The hood covers the cable terminals on top of a flameproof motor. Whoever connects the motor removes it, so its four screws must be reachable with a plain hexagon key.

Sizes in mm from the centre of its seat: x forward along the motor, y across, z up.

- Below: a 69.94 spigot, 17 high, with an O-ring groove from 1.5 to 3.5 above the seat. This is a flame joint.
- Four M5 socket screws, 12 long with a head 8.5 x 5, at (±32.5, ±32.5).
- Two cable glands, M20 x 1.5 with a 15 mm thread, enter from the rear at y ±16, z 35, seated at x -44.7. They need flat seats of 36 (y +16) and 30 diameter. At least 8 mm of thread must engage.
- Terminals inside reach z 38 within a 65 circle.
- Height at most 70.
- Test pressure 15 bar; IP65; 1,500 a year.

Glands, screws and a round flame joint all meet in a small space, which suits a casting: A356, gravity die cast with the foot up, then bored and milled.

The body is an 80 mm pot, 57.5 mm high, on an 81 mm square foot. The 4.5 mm top sees 0.75 x 1.5 x (32.8 / 4.5)² = 60 MPa in the pressure test. The lid force is 1.5 x 3,848 = 5.8 kN, or 1.4 kN per screw.

A plate at the rear, joined to the pot by a solid neck, carries both glands. Even at its thinnest, about 12 mm of metal lies behind the seats, so eight turns engage.

The neck overhangs the two rear screws. They stand in pockets open to the sides, 22.5 mm high, so a 17 mm screw goes in sideways. A 6 mm groove above each lets the key reach it from the top. At least 3 mm of wall stays between pocket and joint bore. The front two screws have plain spot faces.

The part in build123d (millimetres):

```python
"""Hood."""

from build123d import *

HOOD_D = 80
HOOD_H = 57.5
HOOD_TOP_T = 4.5
FOOT, FOOT_T, FOOT_R, FOOT_EDGE, FOOT_BLEND = 81, 5, 3, 1.5, 2
NECK_W, PLATE_W, PLATE_BACK, PLATE_T = 63, 79, -46.5, 6  # the hood's neck and its gland plate
HOOD_PITCH, HOOD_SEAT, KEY_GROOVE = 65, 4.5, 6
POCKET_X, POCKET_W, POCKET_TOP, POCKET_Y, POCKET_R = -HOOD_PITCH / 2, 12.5, 27, 27.7, 2  # room for the rear screws
GLAND_Y, GLAND_Z, GLAND_FACE = 16, 35, -44.7
GLAND_M = 20
POWER_GLAND = (GLAND_Y, 15, 36, 30, 11, [(29, 6), (25, 7), (29.5, 7), (34, 7)])
SIGNAL_GLAND = (-GLAND_Y, 12, 30, 24, 8.5, [(22.5, 2), (19.5, 7.5), (23.5, 6.5), (26.5, 7)])
STOCK = 1
DRAFT = 1
CORE_DRAFT = 2
HOOD_JOINT_D = 70
SOCKET_L = 17.5
LEAD_IN = 0.5
CLEAR = {3: 3.4, 4: 4.5, 5: 5.5}
UP, DOWN = (Align.CENTER, Align.CENTER, Align.MIN), (Align.CENTER, Align.CENTER, Align.MAX)


def corners(x, y):
    return [(x, y), (-x, y), (-x, -y), (x, -y)]


def rounded_outline(points):
    """A face inside (x, y) and (x, y, corner radius) points."""
    with BuildSketch() as outline:
        with BuildLine():
            Polyline(*[p[:2] for p in points], close=True)
        make_face()
        for x, y, radius in (p for p in points if len(p) == 3):
            fillet(outline.vertices().sort_by_distance((x, y, 0))[0], radius)
    return outline.sketch


def lathe_section(outline, plane=Plane.XZ):
    """Half section inside (diameter, z) and (diameter, z, corner radius) points, to be revolved."""
    return plane * rounded_outline([(d / 2, *rest) for d, *rest in outline])


def socket(bore, mouth, way, depth=SOCKET_L):
    """Outline of a spigot's bore, from its mouth inward, with a 27 degree lead-in for the O-ring."""
    return [(bore + 2 * LEAD_IN, mouth), (bore, mouth + way * 2 * LEAD_IN), (bore, mouth + way * depth)]


HOOD_SCREWS = corners(HOOD_PITCH / 2, HOOD_PITCH / 2)
HOOD_EDGE, HOOD_SPOT_D, HOOD_PARTING = 1.2, 9.5, FOOT_T - FOOT_EDGE
GLANDS = (POWER_GLAND, SIGNAL_GLAND)


def hood_casting():
    """As cast, parted under the foot's rounded edge."""
    parting = Plane.XY.offset(HOOD_PARTING)
    with BuildPart() as casting:
        with BuildSketch(parting) as plan:
            Circle(HOOD_D / 2)
            with Locations((PLATE_BACK + PLATE_T / 2, 0)):
                Rectangle(-PLATE_BACK, NECK_W, align=(Align.MIN, Align.CENTER))
                RectangleRounded(PLATE_T, PLATE_W, 2.6)
            with Locations(*[(x, y) for x, y in HOOD_SCREWS if x < 0]):
                Circle(KEY_GROOVE / 2, mode=Mode.SUBTRACT)
            creases = [v for v in plan.vertices() if abs(abs(v.Y) - NECK_W / 2) < 0.01 and v.X > PLATE_BACK + 1]
            fillet(creases, 2.4)
        extrude(amount=HOOD_H - HOOD_PARTING)
        draft(casting.faces().sort_by(Axis.Z)[1:-1], parting, DRAFT)
        fillet(casting.faces().sort_by(Axis.Z)[-1].edges(), HOOD_EDGE)
        with BuildSketch(parting, mode=Mode.PRIVATE) as foot:
            RectangleRounded(FOOT, FOOT, FOOT_R)
        with BuildPart() as rim:
            extrude(foot.sketch, amount=FOOT_EDGE, taper=2 * CORE_DRAFT)
            fillet(rim.edges().group_by(Axis.Z)[-1], FOOT_EDGE - 0.1)
        with BuildPart():  # the pot's blend runs out where it meets the foot's edge
            wide, narrow = HOOD_D + 2 * FOOT_BLEND + 0.4, HOOD_D - 0.3
            revolve(lathe_section([(0, HOOD_PARTING), (wide, HOOD_PARTING), (wide, FOOT_T), (narrow, FOOT_T, FOOT_BLEND), (narrow, 2 * FOOT_T), (0, 2 * FOOT_T)]), Axis.Z)
            extrude(foot.sketch, amount=2 * FOOT_T, taper=5 * CORE_DRAFT, mode=Mode.INTERSECT)
        extrude(foot.sketch, amount=-HOOD_PARTING - STOCK, taper=CORE_DRAFT)
        with BuildPart(mode=Mode.SUBTRACT) as room:
            with BuildSketch(Plane.XY.offset(-STOCK)):
                Circle(HOOD_JOINT_D / 2 - 0.8 * STOCK)
            extrude(amount=HOOD_H - HOOD_TOP_T + STOCK, taper=1.5)
            fillet(room.edges().group_by(Axis.Z)[-1], 4)
    return casting.part


with BuildPart() as hood:
    add(hood_casting())
    revolve(lathe_section([(2 * FOOT, 0), *socket(HOOD_JOINT_D, 0, 1), (0, SOCKET_L), (0, -5), (2 * FOOT, -5)]), Axis.Z, mode=Mode.SUBTRACT)
    with Locations(*[(x, y, HOOD_SEAT) for x, y in HOOD_SCREWS]):
        Cylinder(CLEAR[5] / 2, FOOT_T, align=DOWN, mode=Mode.SUBTRACT)
    with Locations(*[(x, y, HOOD_SEAT) for x, y in HOOD_SCREWS if x > 0]):
        Cylinder(HOOD_SPOT_D / 2, FOOT_T, align=UP, mode=Mode.SUBTRACT)
    for side in (-1, 1):
        with BuildSketch(Plane.XZ.offset(side * POCKET_Y)):
            with Locations((POCKET_X, HOOD_SEAT)):
                RectangleRounded(POCKET_W, POCKET_TOP - HOOD_SEAT, POCKET_R, align=(Align.CENTER, Align.MIN))
        extrude(amount=side * FOOT / 2, mode=Mode.SUBTRACT)
    for y, _, spot, *_ in GLANDS:  # cable entries M20 x 1.5 to EN 60423, tapped through
        with Locations(Location((GLAND_FACE, y, GLAND_Z), (0, -90, 0))):
            Cylinder(spot / 2, 5, align=UP, mode=Mode.SUBTRACT)
            Cylinder(GLAND_M / 2, -GLAND_FACE, align=DOWN, mode=Mode.SUBTRACT)

result = hood.part
```
